Pitch and yaw of a survey drone come from one hinged flap on each of two tail panels. The flap runs on a 3 mm steel wire.

Measured from the hinge axis and mid-length, in mm:
- Gap in the panel: 566 long. The panel's skins stand 8.5 above and below the hinge, a fixed web 10 ahead of it, and the trailing edge belongs 65 behind.
- Hinge lugs of the panel, 9 high round the wire: 2 thick at ±240, 3 thick at -16.5.
- A horn, 4 thick, drives the flap at mid-length and must be fixed inside it.
- Travel: 25° each way.
- Hinge moment: up to 1 N m at 110 km/h.
- Sun may warm the flap 40 °C above the metal parts; it must not bind.
- Quantity: 200 a year, from a shop that lays up no laminate.

The flap has the same section from end to end, so one extruded ABS profile gives skin, webs and hinge bore together. It is sawn to 560 mm, 3 mm short of the gap at each end.

The nose is an 8.5 mm radius about the hinge, so it stays level with the panel's skins at every angle and 1.5 mm off the web. Two straight faces run to a rounded trailing edge. Walls and both webs are 1 mm, and the closed cells resist twisting. The bore is 3.2 mm for the 3 mm wire.

Four slots, 4.2 wide, are cut from the nose to 6 mm behind the hinge, for the lugs and the horn, whose tongue is glued into the cells. The lug near the middle locates the flap. The furthest lug is 256 mm from it, where ABS grows by 256 x 0.00009 x 40 = 0.9 mm, and the 2 mm lugs have 1.1 mm at each side. White paint keeps the flap cooler.

CAD program (build123d, mm):

```python
"""Ruddervator."""

import math
from build123d import *

EDGE = 1.5
RUDDERVATOR = (8.5, 65, 280, 240)
PROFILE_WALL = 1
WIRE = 3
SERVO_RIB = 3
HINGE_SLOT = 4.2
SLOT_BACK = 6
SERVO_SEAT = -15
SERVO_RIB_X = SERVO_SEAT - SERVO_RIB / 2


def wedge(surface, inset=0.0):
    """The outline of a control surface about its hinge: a round nose and two straight faces."""
    nose, length = surface[0] - inset, surface[1] - EDGE
    sine = (surface[0] - EDGE) / length
    tail = EDGE if not inset else 1.0
    length, touch = (nose - tail) / sine, Vector(sine, math.sqrt(1 - sine * sine))
    front, rear = touch * nose, Vector(length, 0) + touch * tail
    with BuildSketch() as outline:
        with BuildLine():
            Line(front, rear)
            Line((front.X, -front.Y), (rear.X, -rear.Y))
            ThreePointArc(front, (-nose, 0), (front.X, -front.Y))
            ThreePointArc(rear, (length + tail, 0), (rear.X, -rear.Y))
        make_face()
    return outline.sketch


def surface_section(surface):
    with BuildSketch() as cells:
        add(wedge(surface, PROFILE_WALL))
        Circle(WIRE / 2 + 1.2, mode=Mode.SUBTRACT)
        with Locations((0, 0), (surface[1] / 2, 0)):
            Rectangle(PROFILE_WALL, 3 * surface[0], mode=Mode.SUBTRACT)
    with BuildSketch() as section:
        add(wedge(surface))
        add(cells.sketch, mode=Mode.SUBTRACT)
        Circle(WIRE / 2 + 0.1, mode=Mode.SUBTRACT)
    return section.sketch


def surface_slots(surface):
    """Slots in the nose for the horn and three lugs. The middle lug locates the surface, and the outer two let it grow in the sun."""
    return (-surface[3], SERVO_RIB_X, 0, surface[3])


surface = RUDDERVATOR

radius, _, half, _ = surface
with BuildPart() as part:
    extrude(Plane.YZ * surface_section(surface), half, both=True)
    with Locations(*[(x, SLOT_BACK, 0) for x in surface_slots(surface)]):
        Box(HINGE_SLOT, 3 * radius, 3 * radius, align=(Align.CENTER, Align.MAX, Align.CENTER), mode=Mode.SUBTRACT)

result = part.part
```
